- A fixed bar on which one hand towel hangs, standing straight out from a wall bracket. The same piece must serve left and right; 30,000 are needed a year.
- It butts on a flat, upright bracket face, 25 mm high and 11 mm wide with 1 mm corners, and must continue its outline with no step above 0.25 mm.
- From that face, on its vertical centreline and 6.5 mm above and below its middle, stand two 6 mm spring pins, 12 mm proud. An M4 screw comes through each and reaches 24.2 mm past the face. Each pulls with 2.25 kN.
- Load: 50 N at the tip, down, up or sideways. The bar itself may bend 3 mm.
- The towel needs 330 mm; the tip may stand 395 mm from the face at most.
- Mass: 1 kg at most.
- Mirror-bright, in damp air, with no sharp edge at the tip.

With a constant 25 × 11 mm section, this can be cut from drawn bar and needs no casting die. I use C360 brass flat with 1 mm corners: it machines freely and takes nickel and chromium well. The length is 357.5 mm, and the mass about 0.83 kg.

Sideways is the soft direction. There 50 N bends the bar 50 × 357.5³ / (3 × 97,000 × 2,773) = 2.8 mm. The stress across the pin holes is 17,900 × 5.5 / 2,646 = 37 MPa, which is low for brass.

The root is milled square, and its edge is broken by only 0.1 mm to keep the seam fine. The tip is rounded at 1 mm. Each 6 mm hole is 13 mm deep, so the pin can't bottom before the faces meet. An M4 thread goes on to 26 mm, which gives the screw about 10 mm of grip. The drill runs 2.5 mm deeper to leave room for the tap. The holes are symmetrical, so one piece fits both sides.

The model, in CadQuery:

```python
"""Arm. Flat bar on edge. The origin is the middle of the root face."""

import cadquery as cq

REACH = 380
ARM_T, ARM_H = 11, 25
SEAM, SEAM_BREAK = 22.5, 0.1  # wall to the arms' roots; chamfer on each side of the seam
EDGE_R = 1
ARM_L = REACH - SEAM
M4 = 4
M4_CORE = 3.3
DRILL_POINT = 0.3  # of the drill's diameter
ARM_SCREW_PITCH = 13
ARM_TAP_DEPTH = 26
ARM_DRILL_DEPTH = 28.5
PIN_D = 6
PIN_L = 24
PIN_ROOM = 1
ARM_HOLES = (-ARM_SCREW_PITCH / 2, ARM_SCREW_PITCH / 2)


def drilled(d, depth):
    """A twist drill's hole along -y from y = 0, with its point beyond depth."""
    return (
        cq.Workplane("XY")
        .polyline([(0, 0), (d / 2, 0), (d / 2, -depth), (0, -depth - DRILL_POINT * d)])
        .close()
        .revolve(360, (0, 0), (0, 1))
    )


arm = (
    cq.Workplane("XZ")
    .rect(ARM_T, ARM_H)
    .extrude(ARM_L)
    .edges("|Y or <Y")
    .fillet(EDGE_R)
    .faces(">Y")
    .edges()
    .chamfer(SEAM_BREAK)
)

# Two holes for the pins, with blind M4 threads beyond them
for z in ARM_HOLES:
    arm = (
        arm.cut(drilled(PIN_D, PIN_L / 2 + PIN_ROOM).translate((0, 0, z)))
        .cut(drilled(M4_CORE, ARM_DRILL_DEPTH).translate((0, 0, z)))
        .cut(cq.Workplane("XZ").center(0, z).circle(M4 / 2).extrude(ARM_TAP_DEPTH))
    )

result = arm
```
